This piece closes the back of a patrol robot's welded steel floor pan and carries the rear axle. x runs rearward from the axle, y from the middle, z up from the ground.

- Pan: 260 mm wide inside, floor top at z 108, ending at x −30; its sides run on to x 73 above z 165, and end at z 313.
- A rocking beam needs all the space below z 165 behind x −30.
- Axle bracket underneath, 60 mm wide: four M6 at (±10, ±22), pushing up with 670 N at worst.
- M6 threads for buffers at (0, ±115) and a bumper at (50, ±100); an 8 mm cable bush at (50, −60).
- Facing the rear: a fan (88 mm throat, 82.5 mm screw square) at z 362; 22 mm panel parts at z 213, y −64, −30, 8, 45; 8 mm connectors at z 340, y ±70 and ±90; M5 tail screws at y ±60, z 270 and 400.
- Outdoors, splashed from below; 150 a year.

The axle wants a raised floor, the pan wants its end closed, and the fan wants an upright wall. One strip folded twice gives all three without a seam between them. It is 3 mm S235, which welds to the pan, laser-cut flat with every hole and then bent with 3 mm inside radii.

The step stands at x −33 to −30. The floor's underside is at z 165, just over the beam's space. The wall rises to z 420, above the fan, and narrows over the pan's sides.

Load: 670 N, 30 mm from one end of a 100 mm span with fixed ends, gives 670 × 30 × 0.7² = 9.8 N m at the step. Over the bracket's 60 mm width that is about 110 MPa, well under the 235 MPa yield.

Buffer and bumper holes are 8.7 mm, for pressed-in M6 nuts, so those screws need no hand inside. The panel and connector holes have 0.5 mm of play.

CAD program (build123d, mm):

```python
"""Rear floor. Here x starts 500 mm ahead of the axle that this piece carries, so that axle is at x = WHEELBASE."""

import math
from build123d import *

WHEELBASE = 500
NOSE_LOW_Z = 313
BUSH_HOLE = 8
CLEAR = {2.5: 2.9, 3: 3.4, 4: 4.5, 5: 5.5, 6: 6.6, 8: 9}  # clearance holes
DOWN = (Align.CENTER, Align.CENTER, Align.MAX)
SIDES = (-1, 1)  # left, right
PAN_Z, PAN_T, PAN_Y, PAN_TOP = 106, 2, 132, NOSE_LOW_Z
FLOOR_Z, INSIDE_Y = PAN_Z + PAN_T, PAN_Y - PAN_T
PLATE_T = 3  # thickness of the sheet
STEP_X = 470
REAR_X = 573
REAR_FLOOR_Z = 165
REAR_TOP = 420
TAIL_NUTS = [(y, z) for y in (-60, 60) for z in (270, 400)]
FORK_HOLES = [(x, y) for x in (-10, 10) for y in (-22, 22)]
BUFFER_Y = 115
REAR_EDGE = (604, 148, -60)
REAR_BUMPER_HOLES = [(550, -100), (550, 100)]
FAN_THROAT = 88
FAN_PITCH = 82.5
FAN_Z = 362
PANEL_D, PANEL_Z, PANEL_YS = 22, 213, (-64, -30, 8, 45)  # main switch, brake release, charge fuse and charge socket
SONAR_LEADS_Y = (70, 90)
SONAR_LEAD_Z = 340
COUPLER_D = 8


def inset_by(corners, inset):
    """An anticlockwise polygon of (x, y) or (x, y, radius) with its sides moved inward, all alike or each by its own amount."""
    insets, out = inset if isinstance(inset, list) else [inset] * len(corners), []
    for k, corner in enumerate(corners):
        before, here, after = (Vector(*corners[(k + i) % len(corners)][:2]) for i in (-1, 0, 1))
        a, b = (here - before).normalized(), (after - here).normalized()
        turn = a.cross(b).Z
        spot = here + (b * insets[k - 1] - a * insets[k]) / turn
        radius = corner[2] - math.copysign(1, turn) * (insets[k - 1] + insets[k]) / 2 if len(corner) > 2 and corner[2] else 0
        out.append((spot.X, spot.Y, max(radius, 0)))
    return out


def outline(corners, inset=0):
    """A face through the corners, each rounded by its radius."""
    corners, ends, edges = inset_by(corners, inset), [], []
    for k, (_, _, radius) in enumerate(corners):
        before, here, after = (Vector(*corners[(k + i) % len(corners)][:2]) for i in (-1, 0, 1))
        a, b = (before - here).normalized(), (after - here).normalized()
        half = math.radians(a.get_angle(b)) / 2
        reach = radius / math.tan(half)
        ends.append((here + a * reach, here + (a + b).normalized() * (radius / math.sin(half) - radius), here + b * reach))
    for (start, middle, end), following in zip(ends, ends[1:] + ends[:1]):
        if (end - start).length > 1e-6:
            edges.append(Edge.make_three_point_arc(start, middle, end))
        edges.append(Edge.make_line(end, following[0]))
    return Face(Wire(edges))


def both_sides(half):
    """The whole of a symmetric outline, from the corners of its right half."""
    return [*half, *[(-c[0], *c[1:]) for c in half[::-1]]]


def bores(places, d, depth):
    """Holes that start at each place and run down its z axis."""
    with BuildPart() as holes:
        with Locations(*places):
            Cylinder(d / 2, depth, align=DOWN)
    return holes.part


def folded(path, t, radius=None):
    """The section of a bent sheet along its mid-thickness path; the inside radius is one thickness unless given."""
    points, inner, sides = [Vector(*p) for p in path], radius or t, ([], [])
    for k, here in enumerate(points):
        a = (here - points[k - 1] if k else points[1] - here).normalized()
        b = (points[k + 1] - here).normalized() if k < len(points) - 1 else a
        turn = a.cross(b).Z
        for side, way in zip(sides, (-1, 1)):
            spot = here + Vector(-a.Y - b.Y, a.X + b.X) * (way * t / 2 / (1 + a.dot(b)))
            side.append((spot.X, spot.Y, 0 if abs(turn) < 1e-6 else inner + t * (way * turn < 0)))
    return outline(sides[0] + sides[1][::-1])


def on_floor(spots, z):
    return [Pos(x, y, z) for x, y in spots]


REAR_WALL = both_sides([(INSIDE_Y - 3, FLOOR_Z), (INSIDE_Y, FLOOR_Z + 3), (INSIDE_Y, PAN_TOP), (80, REAR_TOP, 10)])
CLINCH = {4: (7.9, 5.4, 2), 5: (8.7, 6.4, 2), 6: (11, 8.7, 4)}  # body, shank, height
FAN_HOLES = [(x * FAN_PITCH / 2, y * FAN_PITCH / 2) for x in SIDES for y in SIDES]
REAR_STUDS = [(WHEELBASE, -BUFFER_Y), (WHEELBASE, BUFFER_Y), *REAR_BUMPER_HOLES]
REAR_LEAD = (REAR_BUMPER_HOLES[0][0], REAR_EDGE[2])

step, floor, wall, top = STEP_X - PLATE_T / 2, REAR_FLOOR_Z + PLATE_T / 2, REAR_X - PLATE_T / 2, REAR_FLOOR_Z + PLATE_T
with BuildPart() as rear:
    extrude(Plane.XZ * folded([(step, FLOOR_Z), (step, floor), (wall, floor), (wall, REAR_TOP)], PLATE_T), amount=INSIDE_Y, both=True)
    with BuildSketch(Plane.YZ.offset(STEP_X - 10)):
        add(outline(REAR_WALL))
    extrude(amount=REAR_X, mode=Mode.INTERSECT)
    with BuildSketch(Plane.YZ.offset(REAR_X)):
        with Locations(*TAIL_NUTS):
            Circle(CLEAR[6] / 2)
        with Locations(*[(y, PANEL_Z) for y in PANEL_YS]):
            Circle(PANEL_D / 2 + 0.25)
        with Locations(*[(side * y, SONAR_LEAD_Z) for side in SIDES for y in SONAR_LEADS_Y]):
            Circle(COUPLER_D / 2 + 0.25)
        with Locations((0, FAN_Z)):
            Circle(FAN_THROAT / 2)
            with Locations(*FAN_HOLES):
                Circle(CLEAR[4] / 2)
    extrude(amount=-PLATE_T, mode=Mode.SUBTRACT)
    add(bores([(*REAR_LEAD, top)], BUSH_HOLE, PLATE_T), mode=Mode.SUBTRACT)
    add(bores(on_floor([(WHEELBASE + x, y) for x, y in FORK_HOLES], top), CLEAR[6], PLATE_T), mode=Mode.SUBTRACT)
    add(bores(on_floor(REAR_STUDS, top), CLINCH[6][1], PLATE_T), mode=Mode.SUBTRACT)

result = rear.part
```
